The cap closes the motor pod at a drone's arm tip and clamps the pod to the arm tube. One cap must suit front and rear arms. Origin: where tube and motor axes cross; x outward, z up, mm.

- **Tube:** 22 diameter, ending at x = −2.
- **Pod:** its edge follows z = −0.3 out to x = 13, then slopes to z = −22 at x = 25. Bosses for 2.9 × 16 tapping screws at x = −26 and −12, y = ±15.
- **Lamp:** lens plug 13.9 × 33.9 in the outer end wall, x = 32.6, centred at z = 2. Its board stands at x = 26.5.
- **On top, z = 25:** a hood or a dish with 1.6 walls, outside x = −1 to 31.7 and 27 wide. Front: an upright 8 × 1 aerial at x = 24. Front and rear: aerial cables come down at x = 15.

The motor lifts 90 N at x = 0. Water jets. 80,000 a year.

Clamp, lamp housing and aerial foot are one moulding in PA6-GF30, which is stiff enough to hold the tube.

- A half-round saddle 2.3 mm thick lies over the tube as far as x = −31. The motor pulls 16 mm from the saddle's middle, which gives 90 × 16 mm = 1.4 N m.
- Four screw bosses stand 9 mm high beside the saddle. The 0.3 mm gap at the seam lets them clamp the tube. Sealant must fill this gap, or water jets reach the lamp board.
- The mould parts on the pod's stepped edge. Beyond the tube the cap therefore reaches down to the pod's floor and holds the whole lamp window in one wall. A slide cores that window.
- Side walls are 1.8 mm and the top is 2 mm.
- A 2 mm raised plinth fits inside either the hood or the dish and centres it for bonding.
- The top has both openings, a slot for the front aerial and a hole for the aerial cables, front and rear, so one mould serves all four arms.

CAD program (CadQuery, mm):

```python
"""Pod cap."""

import math
import cadquery as cq

DRAFT = 1.0
WALL = 1.6
FORE = (1, 0, 0)
AFT = (-1, 0, 0)
SIDES = (1, -1)
TUBE_D = 22
BOND = 0.1
TUBE_END = 2  # short of the motor's axis
POD_FLOOR = -22
POD_TOP = 25
POD_HEEL = -31
CLAMP_SCREWS, CLAMP_TOP = [(x, 15 * s) for x in (-26, -12) for s in SIDES], 9
LAMP_Z, LAMP_W, LAMP_H, LAMP_X = 2, 14, 34, 32.6
AERIAL = (8, 1, 38)
FRONT_AERIAL_X = 24
DOME_X = 17


def lean(length, draft=DRAFT):
    return abs(length) * math.tan(math.radians(draft))


def span(x0, x1, y0, y1, radius=0):
    return [(x0, y0, radius), (x1, y0, radius), (x1, y1, radius), (x0, y1, radius)]


def centred(width, height, radius=0, at=(0, 0)):
    return span(at[0] - width / 2, at[0] + width / 2, at[1] - height / 2, at[1] + height / 2, radius)


def both_sides(half):
    return [*half, *[(x, -y, r) for x, y, r in reversed(half)]]


def outline(corners, z, inset=0.0):
    """Wire at height z of a polygon of (x, y, corner radius), moved inward by inset."""
    if sum(a[0] * b[1] - a[1] * b[0] for a, b in zip(corners, corners[1:] + corners[:1])) < 0:
        corners = corners[::-1]
    points, bends = [cq.Vector(c[0], c[1], z) for c in corners], []
    for k, p in enumerate(points):
        a, b = (p - points[k - 1]).normalized(), (points[(k + 1) % len(points)] - p).normalized()
        turn = math.atan2(a.cross(b).z, a.dot(b))
        p = p + cq.Vector(-a.y - b.y, a.x + b.x, 0) * (inset / (1 + a.dot(b)))
        r = corners[k][2] and max(corners[k][2] - inset * math.copysign(1, turn), 0.2)
        reach = r * math.tan(abs(turn) / 2)
        bends.append((p - a * reach, p + (b - a).normalized() * (r / math.cos(turn / 2) - r), p + b * reach, r))
    edges = []
    for before, (start, middle, end, r) in zip(bends[-1:] + bends, bends):
        edges.append(cq.Edge.makeLine(before[2], start))
        if r:
            edges.append(cq.Edge.makeThreePointArc(start, middle, end))
    return cq.Wire.assembleEdges(edges)


def pad(corners, z0, z1, draft=DRAFT, inset=0.0):
    """Extrusion that narrows by its draft from z0 to z1."""
    ends = ((z0, inset), (z1, inset + lean(z1 - z0, draft)))
    return cq.Solid.makeLoft([outline(corners, z, i) for z, i in ends], True)


def pegs(points, d, z, length, draft=DRAFT):
    """Round bosses, d across at height z, that narrow by their draft upward."""
    peg = cq.Solid.makeCone(d / 2, d / 2 - lean(length, draft), length)
    return cq.Workplane("XY").pushPoints(points).eachpoint(lambda loc: peg.moved(loc)).translate((0, 0, z))


LAMP = (
    cq.Location((LAMP_X, 0, POD_FLOOR), (0, 1, 0), -DRAFT)
    * cq.Location((0, 0, LAMP_Z - POD_FLOOR))
    * cq.Location(cq.Plane.YZ())
)
POD_NECK = both_sides([(-TUBE_END, 14.5, 1), (22, 14.5, 6), (LAMP_X, 10.5, 2)])
POD_SEAM = [(-60, -40), (60, -40), (60, POD_FLOOR), (25, POD_FLOOR), (13, 0), (-60, 0)]
COVER_FOOT = both_sides([(-1.1, 13.6, 2.4), (21.8, 13.6, 6), (LAMP_X - 0.9, 9.9, 3)])

below_seam = cq.Workplane("XZ").polyline(POD_SEAM).close().extrude(60, both=True)

saddle = (
    cq.Workplane("XZ")
    .polyline([(POD_HEEL + 0.2, 0), (POD_HEEL + 0.6, -13.3), (0, -13.3), (0, 0)])
    .close()
    .revolve(360, (0, 0), (1, 0))
)

skin = (
    cq.Workplane(obj=pad(POD_NECK, POD_FLOOR, POD_TOP))
    .union(saddle)
    .union(pegs(CLAMP_SCREWS, 6.8, 0, CLAMP_TOP))
    .cut(pegs(CLAMP_SCREWS, 6.2, CLAMP_TOP, 8, -DRAFT))
    .union(pad(COVER_FOOT, POD_TOP, POD_TOP + 2, inset=WALL + BOND / 2))
    .cut(below_seam)
)

cap = (
    skin
    .cut(pad(POD_NECK, POD_FLOOR, POD_TOP - 2, inset=1.8))
    .cut(pad(COVER_FOOT, POD_TOP - 2, POD_TOP, inset=3.4))
    .cut(cq.Solid.makeCylinder((TUBE_D + 0.04) / 2, 40, cq.Vector(-TUBE_END + 0.2, 0, 0), cq.Vector(*AFT)))
    .cut(cq.Solid.makeCylinder((TUBE_D - 5) / 2, 4, cq.Vector(-TUBE_END, 0, 0), cq.Vector(*FORE)))
    .cut(pegs(CLAMP_SCREWS, 3.4, 0, CLAMP_TOP, 0.5))
    .cut(pad(centred(9, 8, 2, (DOME_X - 2, 0)), POD_TOP, POD_TOP + 2))
    .cut(pad(centred(AERIAL[1] + 2 * BOND, AERIAL[0] + 2 * BOND, 0, (FRONT_AERIAL_X, 0)), POD_TOP, POD_TOP + 2))
    .cut(pad(centred(LAMP_W, LAMP_H, 3), 0.5, -3, 2).moved(LAMP))
)

result = cap
```
